A light frame of paint markers, under 20 kg, has to go on a robot's tool flange. It stands on four round struts of 20 mm diameter with M8 threads in their ends. Their places don't match the flange's threads, so we need a piece between the two. It is a one-off: one piece in all.

Datum is the flange's face and centre. The flange has six M10 threads, 18 mm deep, on a 160 mm circle, the first at 30 degrees. A 10 mm dowel stands out by 10 mm at 80 mm radius and 0 degrees. The centring recess is 100 mm wide, with 9 mm of free depth above some screw heads. The struts stand at ±40 and ±69 mm, square to the face.

The frame comes off for transport, while the struts may stay on this piece. Indoors, with paint about.

A single round plate needs no tooling: it is turned from 6061-T6, drilled and anodised.

A spigot of 99.96 mm, 6 mm high, centres it in the flange and stays 3 mm above the screw heads in the recess. The plate is 190 mm in diameter and 14 mm thick. It has six 11 mm holes for the flange's screws and a 10.1 mm hole for the dowel, which sets the angle.

The struts stand at almost the same radius as the M10 screws, but halfway between them, about 41 mm from each. There is room for a key beside every strut.

The struts' own M8 screws come from behind. Their heads are sunk 9 mm into the rear face, so the plate lies flat on the flange, and 5 mm of metal remain under each head. Struts and plate thus stay together when the plate is unbolted. A 60 mm hole passes through the middle.

CAD program (FreeCAD, mm):

```python
"""Tool adapter. z = 0 is the spigot's free end and z points toward the struts; the flange's face lies at z = 6."""

import FreeCAD as App
import Part
from FreeCAD import Vector
import math


def polar(r, angle):
    return r * math.cos(math.radians(angle)), r * math.sin(math.radians(angle))


def ring(circle, count, start=0):
    return [polar(circle / 2, start + k * 360 / count) for k in range(count)]


def corners(u, v):
    return [(i * u, j * v) for i, j in ((1, -1), (1, 1), (-1, 1), (-1, -1))]


PLAY = 0.04
LEAD_IN = 0.5
CLEAR = {3: 3.4, 4: 4.5, 5: 5.5, 6: 6.6, 8: 9, 10: 11, 12: 13.5, 16: 17.5, 20: 22, 24: 26}
TOOL_SCREWS = ring(160, 6, start=30)
TOOL_PIN = [(80, 0)]
SPIGOT, FLANGE, BORE = (100 - PLAY, 6), (190, 14), (60, 20)  # (diameter, length)
STRUTS = corners(40, 69)

# (diameter, depth from the flange's face, places)
ADAPTER_CUTS = [(CLEAR[10], 15, TOOL_SCREWS), (CLEAR[8], 15, STRUTS), (15, 9, STRUTS), (10.1, 15, TOOL_PIN)]


def make_tool_adapter():
    face = SPIGOT[1]
    spigot = Part.makeCylinder(SPIGOT[0] / 2, SPIGOT[1])
    flange = Part.makeCylinder(FLANGE[0] / 2, FLANGE[1], Vector(0, 0, face))
    bore = Part.makeCylinder(BORE[0] / 2, BORE[1])
    adapter = spigot.fuse(flange).cut(bore)

    # a lead-in at each free edge, so not in the corner between spigot and flange
    rims = [e for e in adapter.Edges if isinstance(e.Curve, Part.Circle)]
    free = [e for e in rims if abs(e.CenterOfMass.z - face) > 0.01 or e.Curve.Radius > SPIGOT[0] / 2 + 1]
    adapter = adapter.makeChamfer(LEAD_IN, free)

    holes = [Part.makeCylinder(d / 2, depth, Vector(x, y, face)) for d, depth, at in ADAPTER_CUTS for x, y in at]
    return adapter.cut(holes)


result = make_tool_adapter()
Part.show(result)
```
